- Task: carry and guide one corner of a 10 t rail cart.
- Datum: the middle plane of the girder pocket in which the wheel turns; outward is positive.
- The rail head is 40 mm wide, from -12.5 to +27.5. The guiding face needs 7.5 mm of play to it. The axle is 175 mm above the rail.
- Pocket walls at -70 and +70; free radius 220.
- The shaft seat is 80 mm, with a key 22 × 14 × 90. A shaft collar bears at -50 and a clamping spacer at +60.
- Load 31 kN; torque up to 1,200 N m if one driven wheel takes it all. About 24 rpm, on gritty rails.
- 480 a year. Our lathe can't swing this diameter.

Axle height fixes the tread at 350 mm. On a 40 mm rail head, 31 kN gives a contact pressure of about 400 MPa. With grit as well, that calls for a hardened tread, so I choose 42CrMo4, quenched and tempered.

At 480 a year a sand-casting pattern pays, and it saves cutting the hollows from solid. They leave a 36 mm web between a hub of 140 mm and a rim 35 mm thick, both measured at the web, with 5° of draft and 12 mm fillets.

The guiding flange is 400 across and 22 thick, with its face at -20. The tread is 80 wide, so it still covers the rail head when the cart shifts sideways.

The hub runs from -50 to +60, to be clamped between collar and spacer. A mill circles the wheel instead of a lathe, and twelve 7 mm holes in the web take the screws that hold it down.

The part in build123d (millimetres):

```python
"""Wheel."""

import math
from build123d import *

GIRDER_X = 730
TREAD_D = 350
FLANGE_D = 400
TREAD_W = 80
FLANGE_T = 22
GAUGE_FACE = 1420 / 2 - GIRDER_X
WHEEL_BACK, WHEEL_FRONT = GAUGE_FACE - FLANGE_T, GAUGE_FACE + TREAD_W
HUB_D, HUB_BACK, WHEEL_BORE = 140, -50, 80
RIM_BORE, WEB_T, WHEEL_FILLET, WHEEL_DRAFT = 280, 36, 12, 5
WEB_HOLES, WEB_PCD, HOLD_HOLE = 12, (HUB_D + RIM_BORE) / 2, 7  # holes that hold a casting on the mill
WHEEL_CHAMFER, TREAD_ROOT_R = 3, 5
WHEEL_KEY = (22, 14, 90, 9, 5.4)
LEAD_IN = 1


def outline(*points):
    """A closed polygon, to be added to the sketch that is being built."""
    with BuildSketch() as sketch:
        with BuildLine():
            Polyline(*points, close=True)
        make_face()
    return sketch.sketch


def wheel_dish(side):
    """Half section of the cast hollow between hub and rim; side is 1 for the front, -1 for the back."""
    floor, deep = side * WEB_T / 2, 60
    lean = deep * math.tan(math.radians(WHEEL_DRAFT))
    with BuildSketch() as dish:
        add(outline((HUB_D / 2, floor), (RIM_BORE / 2, floor), (RIM_BORE / 2 + lean, floor + side * deep), (HUB_D / 2 - lean, floor + side * deep)))
        fillet(dish.vertices().group_by(Axis.Y)[0 if side > 0 else -1], WHEEL_FILLET)
    return dish.sketch


bore, tread, flange, c = WHEEL_BORE / 2, TREAD_D / 2, FLANGE_D / 2, WHEEL_CHAMFER
middle = WEB_PCD / 2
with BuildPart() as wheel:
    with BuildSketch(Plane.XZ) as section:
        add(outline((bore, HUB_BACK), (middle, HUB_BACK), (middle, WHEEL_BACK), (flange, WHEEL_BACK), (flange, GAUGE_FACE),
                    (tread, GAUGE_FACE), (tread, WHEEL_FRONT), (bore, WHEEL_FRONT)))
        corners = section.vertices()
        fillet([v for v in corners if (round(v.X), round(v.Y)) == (tread, GAUGE_FACE)], TREAD_ROOT_R)
        chamfer([v for v in section.vertices() if round(v.X) == flange or (round(v.X), round(v.Y)) == (tread, WHEEL_FRONT)], c)
        chamfer([v for v in section.vertices() if round(v.X) == bore], LEAD_IN)
        for side in (-1, 1):
            add(wheel_dish(side), mode=Mode.SUBTRACT)
    revolve(axis=Axis.Z)
    Box(bore + WHEEL_KEY[4], WHEEL_KEY[0], TREAD_D, align=(Align.MIN, Align.CENTER, Align.CENTER), mode=Mode.SUBTRACT)
    with PolarLocations(middle, WEB_HOLES):
        Hole(HOLD_HOLE / 2)

result = wheel.part
```
